- The sliding plate of a spring-applied magnetic brake: springs push it on a friction disc, a magnet pulls it back by 0.2 mm.
- Datum: shaft axis; angles repeat every 120°.
- Around it: a 57 mm bore.
- Through it: a turning hub, 19.3 mm across corners.
- Guide pins: 3 mm, radius 25, at 16°. They take its torque; rotary play at most 0.6°.
- To be passed freely: M4 screws at radius 26, 0°, and M3 screws at radius 25, 74°.
- Front: the friction disc rubs between 30 and 43.5 mm.
- Rear: three 6 mm springs at radius 25, -16°, 59 N each; magnet poles up to 28 mm and from 41 mm outward.
- Torque up to 1.15 N m.
- Closed, dry housing. 5,000 a year.

The plate must carry magnetic flux and lie flat within a 0.2 mm stroke. Low-carbon DC01 does the first; grinding both faces after blanking does the second. It is 2.8 mm thick and blackened against rust.

At 56 mm across it has 0.5 mm a side in the bore, and its 21 mm hole clears the hub by 0.87 mm.

Pins and screws pass through notches open to the rim. A closed hole for a pin would leave a web of only 1.4 mm, and one for an M4 screw would break through the edge anyway. The guide notches are 3.2 mm wide on 3 mm pins: free to slide, with 0.2/25 rad or about 0.5° of play. At 1.15 N m each pin takes 15 N. The other notches are 1 mm wider than their screws and never touch them. The springs press on full metal between the notches.

CAD program (build123d, mm):

```python
"""Brake armature."""

from math import cos, radians, sin
from build123d import *

SMALL_D = 3
BRAKE_SCREW_D = 4
BRAKE_SCREW_CIRCLE = 52
GUIDE_PLAY = 0.2
ARMATURE_D = 56
ARMATURE_T = 2.8
ARMATURE_BORE = 21
GUIDE_CIRCLE = 50
GUIDE_ANGLE = 16
GUIDE_D = 3
CLOSING_ANGLE = 74


def polar(angle, out, side=0):
    """The point that lies 'out' along a ray and 'side' to its left."""
    a = radians(angle)
    return out * cos(a) - side * sin(a), out * sin(a) + side * cos(a)


ARMATURE_NOTCHES = ([(120 * k, BRAKE_SCREW_CIRCLE / 2, BRAKE_SCREW_D + 1) for k in range(3)]
                    + [(120 * k + GUIDE_ANGLE, GUIDE_CIRCLE / 2 - 0.1, GUIDE_D + GUIDE_PLAY) for k in range(3)]
                    + [(120 * k + CLOSING_ANGLE, GUIDE_CIRCLE / 2, SMALL_D + 1) for k in range(3)])

with BuildPart() as armature:
    with BuildSketch():
        Circle(ARMATURE_D / 2)
        Circle(ARMATURE_BORE / 2, mode=Mode.SUBTRACT)
        for angle, out, width in ARMATURE_NOTCHES:   # past the screws, and on the guide pins
            with Locations(Location((*polar(angle, out + 3), 0), angle)):
                SlotCenterToCenter(6, width, mode=Mode.SUBTRACT)
    extrude(amount=ARMATURE_T)

result = armature.part
```
